Cell broth is poured into and out of a centrifuge cup through a spout in its hard plastic cover. Design the stopper. Fingers push it in and pull it out at every filling, with at most 60 N, and it must hold the broth while the cup is carried.

Seen along its axis, the spout's opening is a D of about 27.5 x 49.5 mm at the rim, with corner radii of about 20 mm on one long side and 6 mm on the other. Its walls close in by 1° a side. The flat rim is about 3.3 mm wide and tilts 27° from square to the axis, lowest at the large corners. Parallel to the rim and 4.8 mm below it are a 3 mm ledge and a cross of ribs about 1.6 mm thick.

At 5,000 rpm the stopper sits 93 mm from the rotor's axis and is driven into the spout at 523.6² x 0.093 / 9.81 = 2,600 g. It is washed in mild detergent and autoclaved at 121 °C. Quantity: 1,200 a year.

Silicone stands the steam at 121 °C and is soft enough to seal by its own squeeze. It is compression moulded, parted under the slanted flange.

Only a narrow band seals: the first 1.6 mm under the flange is 0.4 mm oversize on each side. The rest of the stem has 0.2 mm of clearance a side, so it adds no drag. I estimate 40 N to push it in and 25 N to pull it out, to be tested. Chamfers of 0.5 mm lead the stem and the band into the spout.

The flange, 34 x 56 mm and 1.5 mm thick, covers the rim and stops the plug. The stem is 4.5 mm long, 0.3 mm short of the ledge, so the flange seats first. At speed the plug's 7.5 g or so weighs 0.0075 x 2,600 x 9.81 = 190 N; it then settles on the ledge and ribs instead of being forced through.

For the fingers there is a tapered fin in a dish 2.5 mm deep. The dish exposes nearly 7 mm of fin, though only about 4 mm stands above the flange.

CAD program (CadQuery, mm):

```python
"""Plug, drawn in its place in the cup: Z runs up the spout's axis, and the middle of the spout's rim is at X 69, Y 0, Z 61.7."""

from math import cos, radians, sin, tan
import cadquery as cq

CUP_H = 157.7
CUP_FLOOR = -114.5
RIM_Z = CUP_FLOOR + CUP_H
GASKET_GAP = 3.6
SEAT_Z = RIM_Z + GASKET_GAP
DOME_TOP = 75.5
SPOUT_BACK, SPOUT_L, SPOUT_W, SPOUT_R, SPOUT_CORNER, SPOUT_WALL = 52, 34, 56, 23, 9, 3
SPOUT_X = SPOUT_BACK + SPOUT_L / 2
SPOUT_Z = 61.7
SPOUT_SLOPE = 27
NECK_Z = SEAT_Z - 1.5
PLUG_FLANGE, PLUG_ROUND, DISH_RIM, DISH_W, DISH_DEPTH, DISH_BLEND = 1.5, 0.8, 2.8, 5, 2.5, 4
FIN_R, FIN_H, FIN_TIP, FIN_TAPER, FIN_BLEND = 17, 4.5, 1.5, 8, 3
PLUG_L, PLUG_PLAY, PLUG_BAND, PLUG_GRIP = 4.5, 0.2, 1.6, 0.4  # a band under the flange seals
SPOUT_RIM = cq.Plane((SPOUT_X, 0, SPOUT_Z), (0, 1, 0), (sin(radians(SPOUT_SLOPE)), 0, cos(radians(SPOUT_SLOPE))))

# faces picked along the normal of the spout's rim
HIGHEST = cq.selectors.DirectionMinMaxSelector(SPOUT_RIM.zDir, True)
LOWEST = cq.selectors.DirectionMinMaxSelector(SPOUT_RIM.zDir, False)
UPWARD = cq.selectors.DirectionSelector(SPOUT_RIM.zDir)


def slope(angle):
    return tan(radians(angle))


def dee(grow=0):
    """The outline of the spout."""
    return (
        cq.Sketch()
        .rect(SPOUT_L + 2 * grow, SPOUT_W + 2 * grow)
        .vertices(">X")
        .fillet(SPOUT_R + grow)
        .reset()
        .vertices("<X")
        .fillet(SPOUT_CORNER + grow)
        .reset()
    )


def slab(low, high):
    """The space between two planes parallel to the spout's rim."""
    return cq.Workplane(SPOUT_RIM).workplane(offset=low).rect(200, 200).extrude(high - low)


def plug_layer(grow, low, high, angle=0):
    """A slice of the spout's outline, which narrows downwards by the angle."""
    top = cq.Plane((SPOUT_X, 0, DOME_TOP), (1, 0, 0), (0, 0, -1))
    body = cq.Workplane(top).placeSketch(dee(grow)).extrude(DOME_TOP - NECK_Z, taper=angle)
    return body.intersect(slab(low, high))


def plug_section(grow, height):
    return plug_layer(grow, height - 1, height).faces(HIGHEST).val().outerWire()


def plug_stem():
    band = plug_layer(PLUG_GRIP - SPOUT_WALL, -PLUG_BAND, 0, 1).faces(LOWEST).edges().chamfer(0.5)
    core = plug_layer(-PLUG_PLAY - SPOUT_WALL, -PLUG_L, 0, 1).faces(LOWEST).edges().chamfer(0.5)
    return band.union(core)


def plug_fin():
    """The arched rib that the plug is pulled by."""
    tip_x = FIN_R - FIN_TIP + FIN_TIP * sin(radians(FIN_TAPER))
    tip_y = FIN_TIP * cos(radians(FIN_TAPER))
    root = tip_y + tip_x * slope(FIN_TAPER)
    centre = cq.Vector(SPOUT_X, 0, SPOUT_Z + PLUG_FLANGE) + SPOUT_RIM.zDir * (FIN_H - FIN_R)
    disc = (
        cq.Workplane(cq.Plane(centre, (0, 0, -1), (1, 0, 0)))
        .moveTo(tip_x, tip_y)
        .lineTo(0, root)
        .lineTo(0, -root)
        .lineTo(tip_x, -tip_y)
        .threePointArc((FIN_R, 0), (tip_x, tip_y))
        .close()
        .revolve(360, (0, 0, 0), (0, 1, 0))
    )
    return disc.intersect(slab(PLUG_FLANGE - DISH_DEPTH - 0.5, FIN_R))


dish = cq.Solid.makeLoft(
    [plug_section(-DISH_RIM, PLUG_FLANGE), plug_section(-DISH_RIM - DISH_W, PLUG_FLANGE - DISH_DEPTH)]
)
plug = plug_stem().union(plug_layer(0, 0, PLUG_FLANGE)).cut(cq.Workplane(obj=dish))

floor = plug.faces(UPWARD).faces(LOWEST).val()
rim = plug.faces(HIGHEST).val()
dish_edges = floor.Edges() + [e for wire in rim.innerWires() for e in wire.Edges()]
plug = plug.newObject(dish_edges).fillet(DISH_BLEND)
dished = plug.newObject(plug.faces(HIGHEST).val().outerWire().Edges()).fillet(PLUG_ROUND)

fin = plug_fin()


def at_fin_root(edge):
    """Whether the edge lies where the fin meets the dish."""
    middle = cq.Vertex.makeVertex(*edge.positionAt(0.5).toTuple())
    return all(middle.distance(body.val()) < 1e-3 for body in (dished, fin))


result = dished.union(fin).edges().filter(at_fin_root).fillet(FIN_BLEND)
```
